- Carries two folding blades on top of a drone's motor. A blade and its hardware must come off the motor together with the hub.
- Datum: top face of the motor's boss, on the shaft's axis.
- Boss: 30 mm across, 4.2 mm above the bell. Its lowest 1 mm is a cone that widens to 32 mm at the bell. Its four M3 threads lie on a 23 mm circle, 68 degrees either side of the blade line. The shaft's head, 11.96 mm across, stands 2 mm proud.
- Blade pivots: 19.5 mm either side of the axis, each a 7.96 mm bush, 10.5 mm long, with an M4 screw through it.
- Above the blades lies a 3 mm plate with a 14 mm waist and a 6.4 mm middle hole, held there by an M3 screw with a 9 mm washer. The blade stack between hub and plate takes 9 mm.
- Load at 4,400 rpm: 660 N outward from each blade, 40 N of lift, 1.2 N m.
- 400 a year.

Each blade pulls with 660 N, so its bush must be held at both ends, in the hub and under the plate. I mill the hub from 6061, with these features:

- Seats 8 mm wide and 1.5 mm deep locate the bushes. With a 10.5 mm bush that leaves the 9 mm the blades need.
- The hub is 4.5 mm thick over the boss, but its ends reach 3.5 mm further down beside it, with 0.7 mm of gap, or 0.3 mm at the cone round its foot. The M4 screws then have 6.5 mm of thread; a flat hub would give 3 mm.
- A 10 mm post, 9 mm high, props the plate's middle. A 6 mm pin on it locates the plate within 0.2 mm and ends 0.3 mm below its top, so the washer clamps the plate.
- A 12 mm bore underneath centres the hub on the shaft's head.
- The four countersunk screws clear the plate's waist, so the propeller comes off assembled.

CAD program (FreeCAD, mm):

```python
"""Hub. Its plate is screwed down on the middle post and on the two bushes, so that no screw's preload passes through a blade.

The top face of the motor's boss, the brief's datum, lies at z = 44.5; z points up, and x runs along the blade line.
"""

import math
import FreeCAD as App
import Part
from FreeCAD import Vector

CLEAR = {3: 3.4, 4: 4.5, 6: 6.5}
SINK_D = 6.8  # seat of an ISO 10642 M3 head
SHAFT_HEAD_D = 12
SHAFT_HEAD_H = 2
BELL_BOSS_D = 30
BELL_BOSS_TOP = 44.5
PIVOT_R = 19.5
BUSH_D = 8
BUSH_SEAT = 1.5
HUB_W, HUB_DISC_D, HUB_TOP, HUB_POST_D, HUB_FILLET = 18, 31, 49, 10, 5.5
HUB_PCD = 23
HUB_SCREW_ANGLE = 68
WASHER_T = 1
ROOT_T = 5
HUB_PLATE_T = 3
PIVOT_SHIM_T, WAVE_SPRING = 0.3, (12, 8.5, 1.7)  # the spring sets the blade's friction, 0.08 N m, and follows the plastics as they settle
PIVOT_SHIM_Z = HUB_TOP + 2 * WASHER_T + ROOT_T
HUB_PLATE_Z = PIVOT_SHIM_Z + PIVOT_SHIM_T + WAVE_SPRING[2]
HUB_PLATE_TOP = HUB_PLATE_Z + HUB_PLATE_T
HUB_BOTTOM, HUB_SPAN = 41, BELL_BOSS_D + 1.4  # the hub's ends reach down beside the bell's boss
HUB_PIN_D = 6
HUB_PIN_TOP = HUB_PLATE_TOP - 0.3
UP, DOWN = Vector(0, 0, 1), Vector(0, 0, -1)


def polar(r, angle):
    return r * math.cos(math.radians(angle)), r * math.sin(math.radians(angle))


def holes(places, d, depth, lead_in=0, direction=DOWN):
    """Holes that run from each place along the direction."""
    tools = []
    for place in places:
        tools.append(Part.makeCylinder(d / 2, depth, place, direction))
        if lead_in:
            tools.append(Part.makeCone(d / 2 + lead_in, d / 2, lead_in, place, direction))
    return tools


HUB_SCREWS = [polar(HUB_PCD / 2, end + side * HUB_SCREW_ANGLE) for end in (0, 180) for side in (1, -1)]


def hub_outline(z):
    """A slot and a disc in one, with sharp corners where they meet."""
    r, w = HUB_DISC_D / 2, HUB_W / 2
    x = math.sqrt(r**2 - w**2)
    edges = [
        Part.Arc(Vector(PIVOT_R, -w, z), Vector(PIVOT_R + w, 0, z), Vector(PIVOT_R, w, z)),
        Part.LineSegment(Vector(PIVOT_R, w, z), Vector(x, w, z)),
        Part.Arc(Vector(x, w, z), Vector(0, r, z), Vector(-x, w, z)),
        Part.LineSegment(Vector(-x, w, z), Vector(-PIVOT_R, w, z)),
        Part.Arc(Vector(-PIVOT_R, w, z), Vector(-PIVOT_R - w, 0, z), Vector(-PIVOT_R, -w, z)),
        Part.LineSegment(Vector(-PIVOT_R, -w, z), Vector(-x, -w, z)),
        Part.Arc(Vector(-x, -w, z), Vector(0, -r, z), Vector(x, -w, z)),
        Part.LineSegment(Vector(x, -w, z), Vector(PIVOT_R, -w, z)),
    ]
    return Part.Face(Part.Wire([e.toShape() for e in edges]))


pivots = [Vector(x, 0, HUB_TOP) for x in (-PIVOT_R, PIVOT_R)]
hub = hub_outline(HUB_BOTTOM).extrude(Vector(0, 0, HUB_TOP - HUB_BOTTOM))
corners = [e for e in hub.Edges if e.BoundBox.ZLength > 1 and abs(e.CenterOfMass.x) < PIVOT_R - 1]
hub = hub.makeFillet(HUB_FILLET, corners)
hub = hub.cut(Part.makeBox(HUB_SPAN, 2 * HUB_DISC_D, BELL_BOSS_TOP - HUB_BOTTOM, Vector(-HUB_SPAN / 2, -HUB_DISC_D, HUB_BOTTOM)))

post = Part.makeCylinder(HUB_POST_D / 2, HUB_PLATE_Z - HUB_TOP, Vector(0, 0, HUB_TOP))
pin = Part.makeCylinder(HUB_PIN_D / 2, HUB_PIN_TOP - HUB_TOP, Vector(0, 0, HUB_TOP))
hub = hub.multiFuse([post, pin]).removeSplitter()

for tools in (
    holes([Vector(0, 0, BELL_BOSS_TOP)], SHAFT_HEAD_D, SHAFT_HEAD_H + 0.3, 0.3, UP),
    holes([Vector(0, 0, HUB_PIN_TOP)], 3, HUB_PIN_TOP - BELL_BOSS_TOP),
    holes(pivots, BUSH_D, BUSH_SEAT),
    holes(pivots, 4, HUB_TOP - HUB_BOTTOM),
    holes([Vector(*p, HUB_TOP) for p in HUB_SCREWS], CLEAR[3], HUB_TOP - BELL_BOSS_TOP, (SINK_D - CLEAR[3]) / 2),
):
    for tool in tools:
        hub = hub.cut(tool)

result = hub.removeSplitter()
Part.show(result)
```
